This is the lower body of a small solar toy car; it carries the drive and all wheels. Positions are x from the midplane (port positive), y from the bow and z from the ground, in mm.

- Upper shell: boat-shaped, 147 x 88 at z = 23, wall 1.1. Its six 4.5 mm posts end at z = 18.5, at (±16.5, 26.5), (±30, 77.5) and (±34.5, 138). Its keepers lead a press on the shell to the wheels: two stand over the rear axle's ends at x = ±31.5, and two on the nose wheel's seats at x = ±4.65, with tongues that plug the channel behind the pins.
- Motor: 24.4 mm can, axis y = 78.5, z = 20, from x = -0.8 to 11.5.
- Two 2 x 12 mm gear pins at y = 93.05 and 107.6, z = 20, from x = -12.3 to -0.3.
- Motor's socket: 6.4 x 5, in the stern at x = 16, top at z = 22.95.
- Rear axle: 2.5 mm, thinned to 2 mm from x = ±25 to its ends at ±34, at y = 124.6, z = 14, with 28 x 5 mm wheels at x = ±27.
- Nose wheel: same size, at y = 18, z = 14, on 2.5 mm pins.
- A screwed cover closes the gear and axle seats from above.
- The car must also run without the shell.
- Ground clearance at least 4.
- A 15 N press may fall over any wheel.
- The drive must be visible. Tools open straight. 100,000 a year.

The drive has to stay visible and the part must take knocks, so I mould it in transparent ABS with 1.1 mm walls.

The motor can reaches down to z = 7.8, below the general floor at 9.5. Only the drive gets a deeper well, whose underside is at 5.1. Bearing walls stand in it with seats open at the top, so pins and axle drop in and the cover closes them.

The nose wheel can't use that cover. Its pins drop into a channel and slide forward under two crowns. The space under each crown is open to the underside, so a straight-opening tool can form it.

Each shell post enters a round socket with three flats that bite 0.08 mm on the diameter. Flats deform more easily than a full ring, which forgives moulding scatter. The sockets are cored from below to avoid thick plastic. A ledge carries the shell, and a 1.2 mm tongue locates it with 0.1 mm play.

The model, in build123d:

```python
"""Chassis."""

from functools import cache
from math import cos, radians, sqrt, tan
from build123d import *

wall = 1.1
draft, round_draft, shut_draft = 0.6, 0.8, 3  # on ribs, on bosses and bores, and where steel shuts on steel
peg_play, peg_bite = 0.2, 0.08  # on the diameter: of a peg in its socket, and of the socket's three flats in the peg
catch_gap = 0.05  # between the motor's socket and the shell above it
lead_in = 0.3
stations = [
    (0, 0, 36, 20), (9.5, 2, 36, 19), (19.5, 10, 37, 18), (26.2, 20, 38, 16), (33.6, 40, 40, 14),
    (38.2, 60, 41, 12), (41.1, 80, 42, 11), (42.8, 100, 42, 10), (43.7, 120, 42, 9), (44, 143, 42, 8),
]
hull_length = 147
stern_leans = (20, 8)
stern_radius = 4
floor_z, bilge_radius = 9.5, 1.5
seam_z = 23
ledge_height, ledge_width = 1.2, 1.1
tongue_height, tongue_play = 1.2, 0.1
crown_z = 37.6
posts = [(16.5, 26.5, -22), (30, 77.5, -7), (34.5, 138, 0)]
post_d = 4.5
post_end_z, post_grip = 18.5, 1.5  # inside its socket
socket_d, socket_top_z = 6.7, 22.5
rib = 0.9
wheel_d = 28
wheel_width = 5
axle_z = wheel_d / 2
nose_y = 18
stub_d = 2.5
stub_reach = 7.5
nose_hub_reach = 3.6
track = 54
shaft_d = 2
axle_d = 2.5
running_play = 0.15
end_play, seat_play, nose_slot_play, rear_slot_play = 0.3, 0.2, 0.7, 1.2
saddle_base, saddle_top, rear_saddle_x = 12, 6, 31.5
saddle_play = 0.5  # the axle's ends meet saddles and keepers only when someone leans on the car
keeper_rib = 2.6
cheek_size, cheek_base, cheek_z, crown_wrap = (1.4, 10), 15, 18.5, 25
nose_seat_d = stub_d + seat_play
channel_y, rest_z = nose_y + nose_seat_d, axle_z - nose_seat_d / 2
cheek_x = nose_hub_reach + end_play + cheek_size[0] / 2 + 0.05
nose_slot_z = 19.3
motor_y, motor_z = 78.5, 20
motor_d = 24.4
motor_pilot_d = 6.4
block_width = 7
fork_widths = (0.7, 1.3)  # at the foot and the mouth of a slot that wedges a lead
outlet_size, ear_size, ear_y, outlet_play = (6.4, 11, 5), (1.2, 1.2, 4), -5, 0.1
outlet_at = (16, hull_length, seam_z - catch_gap - outlet_size[2] / 2)
module = 0.5
centre_play = 0.05
pinion_teeth, cluster_teeth, idler_teeth, axle_teeth = 12, (46, 12), 46, 26


def centres(teeth_a, teeth_b):
    return module * (teeth_a + teeth_b) / 2 + centre_play


cluster_at = (centres(pinion_teeth, cluster_teeth[0]), 0)
idler_at = (cluster_at[0] + centres(cluster_teeth[1], idler_teeth), 0)
axle_at = (idler_at[0] + sqrt(centres(idler_teeth, axle_teeth) ** 2 - (motor_z - axle_z) ** 2), axle_z - motor_z)
rear_y = motor_y + axle_at[0]
bearing_wall, bearing_xs, bearing_end_y = 1, (-1.6, -11), 111
port_wall_x, port_wall_end_y, front_wall_y = 12.5, 103, 65.3
well_z, well_end_y = 6.2, 133.5  # the floor of the well under motor and gears
cradles = [(2, 6, 12.2), (9.6, block_width / 2 + 0.15, 14)]
tie_z = 14
fork_xs, fork_zs = (10.3, 7.6), (motor_z - 2, motor_z + 2)  # two slots behind the motor wedge its leads
fork_y = port_wall_end_y - 1
axle_seat_xs, cap_length = (bearing_xs[1], 10), 7  # the rear axle runs in two seats of the gearbox
cover_z = 32.4
cover_end_y = rear_y + cap_length / 2 + 0.5
cover_screws = [(-6.2, 71.3, cover_z), (4.4, 94.5, cover_z), (3.5, 120.5, 19.5)]  # x, y and the top of the boss
screw_length, screw_clear, screw_pilot, screw_boss_d = 8, 2.2, 1.6, 4.2  # for tapping screws of 2
seat_split = 0.6  # how far above its shaft a bearing is split
sides = (1, -1)


def slope(angle):
    return tan(radians(angle))


def hull_outline(z, inset):
    """The boat's plan at height z. inset(flank lean, side lean) is how far it lies inside the seam."""
    half = [(Vector(x, y), inset(flank, side)) for x, y, flank, side in stations]
    around = [(Vector(-p.X, p.Y), d) for p, d in half[:0:-1]] + half
    steps = [0]
    for (a, _), (b, _) in zip(around, around[1:]):
        steps.append(steps[-1] + (b - a).length)
    ends = [(0, -1, 0), (0, 1, 0)]
    seam = Edge.make_spline([p for p, _ in around], ends, parameters=steps, scale=False)
    points = [p + Vector(0, 0, 1).cross(seam.tangent_at(p)) * d for p, d in around]
    stern_y = hull_length - inset(*stern_leans)
    corner_x = points[-1].X
    points[0], points[-1] = (Vector(side * corner_x, stern_y - stern_radius) for side in (-1, 1))
    with BuildSketch(Plane.XY.offset(z)) as plan:
        with BuildLine():
            add(Edge.make_spline(points, ends, parameters=steps, scale=False))
            RadiusArc(points[-1], (corner_x - stern_radius, stern_y), -stern_radius)
            Line((corner_x - stern_radius, stern_y), (stern_radius - corner_x, stern_y))
            RadiusArc((stern_radius - corner_x, stern_y), points[0], -stern_radius)
        make_face()
    return plan.sketch


def drafted_rib(place, size, tip_z, root_z, root_length=None):
    """A flat rib that thins toward its tip. size is (thickness, length) at the tip."""
    grow = 2 * abs(root_z - tip_z) * slope(draft)
    with BuildPart() as plate:
        for z, thickness, length in ((tip_z, *size), (root_z, size[0] + grow, root_length or size[1] + grow)):
            with BuildSketch(Plane.XY.offset(z)):
                Rectangle(thickness, length)
        loft()
    return plate.part.moved(place)


def lengthwise(x, front, rear, thickness, tip_z, root_z):
    """A wall that runs fore and aft."""
    return drafted_rib(Location((x, (front + rear) / 2)), (thickness, rear - front), tip_z, root_z)


def crosswise(y, start, end, thickness, tip_z, root_z):
    """A wall that runs across the car."""
    return drafted_rib(Location(((start + end) / 2, y), 90), (thickness, abs(end - start)), tip_z, root_z)


def flared_slot(place, size, foot_z, mouth_z):
    """A drafted slot with a lead-in along its sides. size is (width, length) under the lead-in."""
    narrower = 2 * (mouth_z - foot_z) * slope(draft)
    with BuildPart() as slot:
        for z, wider, longer in ((foot_z, -narrower, -narrower), (mouth_z - 2 * lead_in, 0, 0), (mouth_z, 2 * lead_in, 0)):
            with BuildSketch(Plane.XY.offset(z)):
                Rectangle(size[0] + wider, size[1] + longer)
        loft(ruled=True)
    return slot.part.moved(place)


def turned(profile, at=(0, 0)):
    """A round feature about a vertical axis, from (diameter, z) pairs."""
    with BuildPart() as feature:
        with BuildSketch(Plane.XZ):
            with BuildLine():
                Polyline((0, profile[0][1]), *[(d / 2, z) for d, z in profile], (0, profile[-1][1]), close=True)
            make_face()
        revolve(axis=Axis.Z)
    return feature.part.moved(Location(at))


def opened(d, length):
    """A diameter after a length of draft."""
    return d + 2 * length * slope(round_draft)


def grip_bore(d, low, grip_z, mouth_z):
    """A socket's bore for a peg of diameter d. Three flats bite into the peg from low to grip_z, and lead it in above."""
    room = d + peg_play
    with BuildPart() as hole:
        for z, across in ((low, d - peg_bite), (grip_z, d - peg_bite), (mouth_z, room + 3 * lead_in)):
            with BuildSketch(Plane.XY.offset(z)):
                RegularPolygon(across / 2, 3, major_radius=False, rotation=90)
        loft(ruled=True)
        add(turned([(room, low), (opened(room, mouth_z - low), mouth_z - lead_in), (room + 2 * lead_in, mouth_z)]), mode=Mode.INTERSECT)
    return hole.part


def gusset_place(side, x, y, bearing, reach):
    """A rib that runs outboard from a post."""
    return Location((side * x, y), 90 + side * bearing) * Location((0, -side * reach / 2))


def post_places():
    return [(side * x, y) for x, y, _ in posts for side in sides]


def well_shape(outset):
    """The room of the well under motor and gears, grown by outset."""
    (left, right), front = (bearing_xs[1] + 0.3, port_wall_x - 0.3), front_wall_y + 0.3
    with BuildPart() as well:
        with BuildSketch(Plane.XY.offset(well_z - outset)):
            with Locations(((left + right) / 2, (front + well_end_y) / 2)):
                Rectangle(right - left + 2 * outset, well_end_y - front + 2 * outset)
        extrude(amount=floor_z + 2 * wall - well_z + outset, taper=-1)
    return well.part


def open_seat(x, y, z, d, height):
    """What is cut from a wall so that a shaft drops into it from above."""
    flare = max(lead_in, height * slope(2))
    with BuildPart() as seat:
        with BuildSketch(Plane.YZ.offset(x)):
            with Locations((y, z)):
                Circle(d / 2)
                Polygon((-d / 2, 0), (d / 2, 0), (d / 2 + flare, height), (-d / 2 - flare, height), align=None)
        extrude(amount=1.5, both=True)
    return seat.part


def gear_seats():
    """Place and diameter of the seats for the motor's pilot, the two gear shafts and the rear axle."""
    shafts = [(x, motor_y + at[0], motor_z, shaft_d) for x in bearing_xs for at in (cluster_at, idler_at)]
    axle = [(x, rear_y, axle_z, axle_d + running_play) for x in axle_seat_xs]
    return [(bearing_xs[0], motor_y, motor_z, motor_pilot_d + running_play), *shafts, *axle]


def can_seat():
    """The motor's can, where the cradle and the cover bear on it."""
    with BuildPart() as can:
        with BuildSketch(Plane.YZ):
            with Locations((motor_y, motor_z)):
                Circle(motor_d / 2)
        extrude(amount=port_wall_x)
    return can.part


def fork_slot(depth):
    """A slot that narrows toward its foot, which lies on the origin."""
    foot, mouth = (width / 2 for width in fork_widths)
    with BuildSketch() as slot:
        Polygon((-foot, 0), (foot, 0), (mouth, depth), (-mouth, depth), align=None)
    return slot.sketch


def gearbox_walls():
    """The gearbox's lower half, which stands in the chassis's well."""
    root_z, split_z, axle_split_z = well_z - wall, motor_z + seat_split, axle_z + seat_split
    (inner, outer), cluster_y, idler_y = bearing_xs, motor_y + cluster_at[0], motor_y + idler_at[0]
    front_screw, middle_screw, rear_screw = cover_screws
    with BuildPart() as walls:
        add([lengthwise(x, front_wall_y, motor_y + reach, rib, motor_z - gap, root_z) for x, gap, reach in cradles])
        add(can_seat(), mode=Mode.SUBTRACT)
        # Both bearing walls step down to the axle, whose gear and collar lie between them; a saddle is its port seat
        for x in bearing_xs:
            add(lengthwise(x, front_wall_y, cover_end_y, bearing_wall, split_z, root_z))
            add(lengthwise(x, bearing_end_y, cover_end_y + 1, 2 * bearing_wall, axle_split_z, split_z), mode=Mode.SUBTRACT)
        add(drafted_rib(Location((axle_seat_xs[1], rear_y)), (bearing_wall, cap_length), axle_split_z, root_z))
        # A rib stops each end of the gear shafts; one runs on to a screw boss
        stops = [(cluster_y, inner, middle_screw[0]), (idler_y, inner, inner + keeper_rib), *[(y, outer, outer - keeper_rib) for y in (cluster_y, idler_y)]]
        add([crosswise(*stop, rib, split_z, root_z) for stop in stops])
        add([open_seat(*seat, 1) for seat in gear_seats()], mode=Mode.SUBTRACT)
        add(open_seat(inner, rear_y, axle_z, axle_d + saddle_play, 1), mode=Mode.SUBTRACT)
        add(lengthwise(port_wall_x, front_wall_y, port_wall_end_y, rib, cover_z, root_z))
        add(open_seat(port_wall_x, motor_y, motor_z, motor_pilot_d + 0.6, cover_z), mode=Mode.SUBTRACT)
        add(crosswise(front_wall_y, outer - rib, port_wall_x + rib, rib, cover_z, root_z))
        # A rib with a wedge-shaped slot for each lead
        add(crosswise(fork_y, fork_xs[1] - 1.8, port_wall_x, rib, fork_zs[1], root_z))
        with BuildSketch(Plane.XZ.offset(-fork_y)):
            with Locations(*[(x, fork_zs[0]) for x in fork_xs]):
                add(fork_slot(fork_zs[1] - fork_zs[0]))
        extrude(amount=rib, both=True, mode=Mode.SUBTRACT)
        # Three screw bosses, tied to the inner bearing wall
        add([turned([(opened(screw_boss_d, z - root_z), root_z), (screw_boss_d, z)], (x, y)) for x, y, z in cover_screws])
        add([crosswise(y, x, inner, rib, tie_z, root_z) for x, y, _ in (front_screw, rear_screw)])
    return walls.part


@cache
def chassis_form(inset):
    """Floor, sides and well, inset inside the outside. An inner form runs on above the seam."""
    ledge_z = seam_z - ledge_height
    side = lambda z: lambda _, lean: ledge_width + inset + (ledge_z - z) * slope(lean) + inset * (1 / cos(radians(lean)) - 1) * (z < ledge_z)
    sections = [hull_outline(z, side(z)) for z in (floor_z + inset, ledge_z)]
    if inset:
        sections.append(hull_outline(crown_z, lambda *_: ledge_width + inset - (crown_z - ledge_z) * slope(1)))
    with BuildPart() as form:
        loft(sections, ruled=True)
        fillet(form.faces().sort_by(Axis.Z)[0].edges(), bilge_radius - inset)
        add(well_shape(wall - inset))
    return form.part


def socket_hole(at):
    """A socket grips its post at the top, and is cored from below."""
    low_z, waist_z, room = floor_z - 0.5, post_end_z - lead_in, post_d + peg_play + 0.1
    grip = grip_bore(post_d, waist_z, post_end_z + lead_in + post_grip, socket_top_z).moved(Location(at))
    return [grip, turned([(opened(room, waist_z - low_z), low_z), (room, waist_z)], at)]


def crown_room(side):
    """The room under a nose seat's crown. It is open to the underside, so that the mould can form the crown."""
    radius, depth = nose_seat_d / 2, axle_z - floor_z + 0.5
    lip, lean = radius * cos(radians(crown_wrap)), slope(shut_draft)
    with BuildPart() as room:
        with BuildSketch(Plane.YZ):
            with Locations((nose_y, axle_z)):
                Circle(radius)
                Polygon((-radius - depth * lean, -depth), (radius + (depth + lip) * lean, -depth), (radius, lip), (0, lip), (-radius, 0), align=None)
        extrude(amount=side * stub_reach)
        inner, outer = wheel_width / 2 + 0.5, cheek_x + cheek_size[0] / 2 + 0.05
        with BuildSketch(Plane.XZ.offset(-nose_y)):
            spread = (depth + nose_seat_d) * lean
            corners = [(inner - spread, axle_z - depth), (outer + spread, axle_z - depth), (outer, axle_z + nose_seat_d), (inner, axle_z + nose_seat_d)]
            Polygon(*[(side * x, z) for x, z in corners][::side], align=None)
        extrude(amount=nose_seat_d, both=True, mode=Mode.INTERSECT)
    return room.part


def nose_cheek(side):
    """Carries one of the nose wheel's pins under its crown. A ledge holds the pin up when the car is lifted."""
    x, radius, gusset_y = side * cheek_x, nose_seat_d / 2, nose_y - nose_seat_d
    with BuildPart() as cheek:
        add(drafted_rib(Location((x, nose_y + radius)), cheek_size, cheek_z, floor_z, cheek_base))
        with BuildSketch(Plane.YZ.offset(x)):
            with Locations((channel_y, 0)):
                flank = [(radius, rest_z), (radius + 0.05, axle_z + radius), (radius + 2 * lead_in, cheek_z)]
                Polygon(*flank, *[(-y, z) for y, z in flank[::-1]], align=None)
        extrude(amount=cheek_size[0], both=True, mode=Mode.SUBTRACT)
        add(crosswise(gusset_y, x, x + side * keeper_rib, rib, cheek_z - 1, floor_z))
        add(lengthwise(x + side * cheek_size[0], gusset_y, channel_y, 2 * rib, rest_z, floor_z))
    return cheek.part


def outlet_notch():
    """The transom's notch for the motor's socket."""
    x, y, z = outlet_at
    return flared_slot(Location((x, y)), (outlet_size[0] + 3 * outlet_play, outlet_size[0]), z - outlet_size[2] / 2, seam_z + tongue_height)


def outlet_holder():
    """Two walls with a notch for each of the socket's ears, and a rib under its tail."""
    x, y, z = outlet_at
    half, front, top_z = outlet_size[0] / 2 + 2 * outlet_play + rib / 2, y + ear_y - 3, z + ear_size[2] / 2
    notch = (ear_size[1] + 2 * outlet_play, 4 * half)
    with BuildPart() as holder:
        add([lengthwise(x + side * half, front, y, rib, top_z, floor_z) for side in sides])
        add(flared_slot(Location((x, y + ear_y), 90), notch, top_z - ear_size[2] - outlet_play, top_z), mode=Mode.SUBTRACT)
        add(crosswise(front + rib, x - half, x + half, rib, z - outlet_size[2] / 2, floor_z))
    return holder.part


def boss_holes(top_z):
    """A screw boss has its pilot hole on top, and is cored from below."""
    pilot_z = top_z - screw_length - 0.5
    core_z, low_z = pilot_z - wall, well_z - wall
    return [
        [(screw_pilot, pilot_z), (screw_pilot, top_z - lead_in), (screw_clear, top_z)],
        [(opened(screw_clear, core_z - low_z), low_z), (screw_clear, core_z)],
    ]


def nose_slot():
    """The opening for the nose wheel in floor and bow."""
    length = channel_y + wheel_d / 2 + nose_slot_play
    with BuildPart() as slot:
        with BuildSketch(Plane.XY.offset(floor_z - 1)):
            Rectangle(wheel_width + 2 * nose_slot_play, length, align=(Align.CENTER, Align.MIN))
        extrude(amount=nose_slot_z - floor_z + 1)
    return slot.part


ledge_z, root_z = seam_z - ledge_height, floor_z
reach = 14
with BuildPart() as fittings:
    # Six sockets for the hull's posts, tied to the sides
    add([turned([(opened(socket_d, socket_top_z - root_z), root_z), (socket_d, socket_top_z)], at) for at in post_places()])
    for side in sides:
        for x, y, bearing in posts:
            add(drafted_rib(gusset_place(side, x, y, bearing, reach), (rib, reach), post_end_z - 1, root_z))
        # The nose wheel's cheeks, and saddles under the ends of the rear axle
        add(nose_cheek(side))
        add(drafted_rib(Location((side * rear_saddle_x, rear_y)), (wall, saddle_top), axle_z + seat_split, root_z, saddle_base))
        add(open_seat(side * rear_saddle_x, rear_y, axle_z, shaft_d + saddle_play, 1), mode=Mode.SUBTRACT)
    add([gearbox_walls(), outlet_holder()])
    add(chassis_form(wall / 2), mode=Mode.INTERSECT)
with BuildPart() as chassis:
    add(chassis_form(0))
    # The ledge that carries the hull, and the tongue that locates it
    extrude(hull_outline(ledge_z, lambda *_: 0), amount=ledge_height, dir=(0, 0, 1))
    loft([hull_outline(seam_z, lambda *_: wall + tongue_play), hull_outline(seam_z + tongue_height, lambda *_: wall + 2 * tongue_play)])
    add([chassis_form(wall), outlet_notch()], mode=Mode.SUBTRACT)
    add(fittings.part)
    add([hole for at in post_places() for hole in socket_hole(at)], mode=Mode.SUBTRACT)
    add([turned(hole, (x, y)) for x, y, z in cover_screws for hole in boss_holes(z)], mode=Mode.SUBTRACT)
    # Wheel slots; the front one runs up the bow
    with BuildSketch(Plane.XY.offset(floor_z - 1)):
        with Locations(*[(side * track / 2, rear_y) for side in sides]):
            Rectangle(wheel_width + 2 * rear_slot_play, wheel_d + 2 * rear_slot_play)
    extrude(amount=wall + 2, mode=Mode.SUBTRACT)
    add([nose_slot(), *[crown_room(side) for side in sides]], mode=Mode.SUBTRACT)

result = chassis.part
```
